The cable harness in a robot's outer arm is held by a rubber-lined clamp just after it leaves the column. The clamp's flat tab has to sit 31 mm above the chassis, so that the harness runs out level. Please design what stands between them.

One M5 screw, 45 mm long, goes down through the tab (12 mm wide, 2 mm thick) into a threaded hole in the flat aluminium chassis. The harness' axis runs 42.5 mm above the chassis and 18.5 mm to the side of the screw. In fast swings it pulls sideways with about 30 N. The space is dry and purged with clean air. 300 a year.

A plain tube under the screw is enough, turned from 6061-T6 bar and anodised. It is 31 mm long, so the 45 mm screw passes tab and post and still has 12 mm in the chassis.

The outside is 11 mm, just inside the 12 mm tab. The bore is 5.5 mm, clear of the screw. That leaves 71 mm² of metal; an M5 tightened to about 6 kN presses it with 84 MPa, well under the alloy's yield.

The harness' 30 N at 42.5 mm tips the post with 1.3 N m. The clamped foot starts to open at about 6 kN × 1.7 mm = 10 N m, so it needs no flange or thread of its own. The outer edges are broken 0.3 mm.

The part in build123d (millimetres):

```python
"""Clamp post."""

import math
from build123d import *

CLEAR = {3: 3.4, 4: 4.5, 5: 5.5, 6: 6.6}
POST_D, POST_H = 11, 31  # under the outer arm's clamp


def chamfered(*corners):
    """A turned profile of (r, z); a corner with a third number is chamfered by so much."""
    points = []
    for before, (r, z, *size), after in zip(corners[-1:] + corners[:-1], corners, corners[1:] + corners[:1]):
        for other in (before, after) if size else ():
            run = math.dist(other[:2], (r, z))
            points.append((r + (other[0] - r) * size[0] / run, z + (other[1] - z) * size[0] / run))
        points += [] if size else [(r, z)]
    return points


def turned(profile, mode=Mode.ADD):
    with BuildSketch(Plane.XZ) as section:
        with BuildLine():
            Polyline(*profile, close=True)
        make_face()
    revolve(section.sketch, Axis.Z, mode=mode)


POST_PROFILE = chamfered((CLEAR[5] / 2, POST_H), (POST_D / 2, POST_H, 0.3), (POST_D / 2, 0, 0.3), (CLEAR[5] / 2, 0))
profile = POST_PROFILE

with BuildPart() as part:
    turned(profile)

result = part.part
```
